In a small humanoid's leg, one piece joins the hip servo to the knee servo. Both axes run across the leg. Positions are in mm back and down from the hip axis.

- The knee axis is 20 back, 56 down.
- Both cases are 40.5 long between end faces, 20 wide, and reach 30 from their axis toward the tail, with 2 mm corner radii.
- The hip servo's tail points straight down; the knee servo's points up and forward, 60° from vertical.
- Each end face has three M2 threads: two at 21 along the tail, 7 either side of its centre line, and one at 28.
- Round each axis, outside the end faces, a bracket of 11 mm radius swings. The knee folds back 140°.
- Either servo can stall at 1.7 N m.
- The servos must go in from behind.
- Left and right legs use the same piece: 2,000 a year.

The two cases already fill the thigh, with about 3 mm between them, so the link only has to clasp both. A channel open at the back does that and lets the servos slide in from behind. At 2,000 a year I laser-cut it from 1 mm 5052-H32 and bend it twice.

The cheeks are 40.9 mm apart inside, 0.2 mm a side over the cases, because brake bends scatter. Each cheek has all six screw holes, so both servos are held at both ends.

The front face lies 12.5 mm ahead of the hip axis. The knee servo's lower tail corner sets this: it comes 10.3 mm forward, which leaves 1.2 mm to the sheet.

The channel runs only from 17 to 55 mm down. Its top edge clears the bracket swinging round the hip. Below 41 mm the rear edge slopes forward, and so stays 16 mm from the knee axis, 5 mm outside the knee bracket. The piece is symmetrical and fits either leg.

The part in build123d (millimetres):

```python
"""Thigh link. A channel with its plain front on z = 0; y runs down the thigh from the hip pitch axis."""

import math
from build123d import *

T = 1  # sheet thickness
BEND_R = 1  # inside radius of every bend
CORNER = T + BEND_R  # from a square bend's outer face to where the flat begins
BRAKE_FIT = 0.2
M2_CLEAR = 2.4
SERVO_H = 40.5
MOUNT_AT = 21
BOLT_R = 7
MOUNT_HOLES = [(MOUNT_AT, BOLT_R), (MOUNT_AT, -BOLT_R), (MOUNT_AT + BOLT_R, 0)]
BRAKE_SPAN = SERVO_H + 2 * BRAKE_FIT  # between the cheeks, inside
THIGH_L, KNEE_BACK, KNEE_SERVO_ANGLE = 56, 20, 60
THIGH_TOP, THIGH_BOTTOM, THIGH_FRONT = 17, 55, 12.5
THIGH_CHEEK = [(10, THIGH_TOP), (10, 41), (2, THIGH_BOTTOM)]  # rear edge of the cheeks
X = Vector(1, 0, 0)
Z = Vector(0, 0, 1)


def edge_at(origin, outward):
    """The plane of a flat's edge on z = 0: x runs along the edge and y points out of the sheet."""
    return Plane(origin, x_dir=Vector(outward).cross(Z), z_dir=Z)


def bend_axis(edge, angle):
    return Axis(edge.from_local_coords((0, 0, T + BEND_R if angle > 0 else -BEND_R)), edge.x_dir * math.copysign(1, angle))


def flange(edge, angle=90):
    """The plane of the flange that is bent up (down, if negative) from that edge."""
    hinge = bend_axis(edge, angle)
    turn = Axis((0, 0, 0), hinge.direction)
    return Plane(hinge.position + (edge.origin - hinge.position).rotate(turn, abs(angle)), x_dir=edge.x_dir, z_dir=edge.z_dir.rotate(turn, abs(angle)))


def bend(edge, spans, angle=90):
    """Bends the sheet over the spans of that edge, and gives the plane on which its flange is sketched."""
    for start, end in spans:
        with BuildSketch(Plane(edge.origin, x_dir=edge.x_dir, z_dir=-edge.y_dir)) as section:
            with Locations((start, 0)):
                Rectangle(end - start, T, align=Align.MIN)
        revolve(section.sketch, bend_axis(edge, angle), abs(angle))
    return flange(edge, angle)


def along(plane, distance):
    """The same plane, with its origin moved out along the flange."""
    return Plane(plane.origin + plane.y_dir * distance, x_dir=plane.x_dir, z_dir=plane.z_dir)


def outline(points, radii=None, mode=Mode.ADD):
    """A polygon in the open sketch; radii rounds the corners of those numbers."""
    with BuildSketch(mode=Mode.PRIVATE) as shape:
        turn = sum(a[0] * b[1] - a[1] * b[0] for a, b in zip(points, [*points[1:], points[0]]))
        Polygon(*(points if turn > 0 else points[::-1]), align=None)
        for corner, radius in (radii or {}).items():
            fillet(shape.vertices().sort_by_distance((*points[corner], 0))[0], radius)
    add(shape.sketch, mode=mode)


def both_sides(half):
    """The points of a right half, followed by their mirror images."""
    return [*half, *[(-x, y) for x, y in reversed(half) if x]]


def holes(points, diameter):
    with Locations(*points):
        Circle(diameter / 2, mode=Mode.SUBTRACT)


def thigh_holes():
    """The mounting holes of the hip and the knee servo: (back, down) from the hip pitch axis."""
    sin, cos = math.sin(math.radians(KNEE_SERVO_ANGLE)), math.cos(math.radians(KNEE_SERVO_ANGLE))
    return [(b, a) for a, b in MOUNT_HOLES] + [(KNEE_BACK - a * sin - b * cos, THIGH_L - a * cos + b * sin) for a, b in MOUNT_HOLES]


half, root = BRAKE_SPAN / 2 - BEND_R, CORNER - THIGH_FRONT
with BuildPart() as link:
    with BuildSketch():
        outline(both_sides([(half, THIGH_TOP), (half, THIGH_BOTTOM)]))
    extrude(amount=T)
    for side in (1, -1):
        span = sorted((-side * THIGH_TOP, -side * THIGH_BOTTOM))
        with BuildSketch(along(bend(edge_at((side * half, 0), side * X), [span]), -root)):
            cheek = [(root, THIGH_TOP), *THIGH_CHEEK, (root, THIGH_BOTTOM)]
            outline([(-side * down, back) for back, down in cheek], {1: 2, 2: 4, 3: 3})
            holes([(-side * down, back) for back, down in thigh_holes()], M2_CLEAR)
        extrude(amount=T)

result = link.part
```
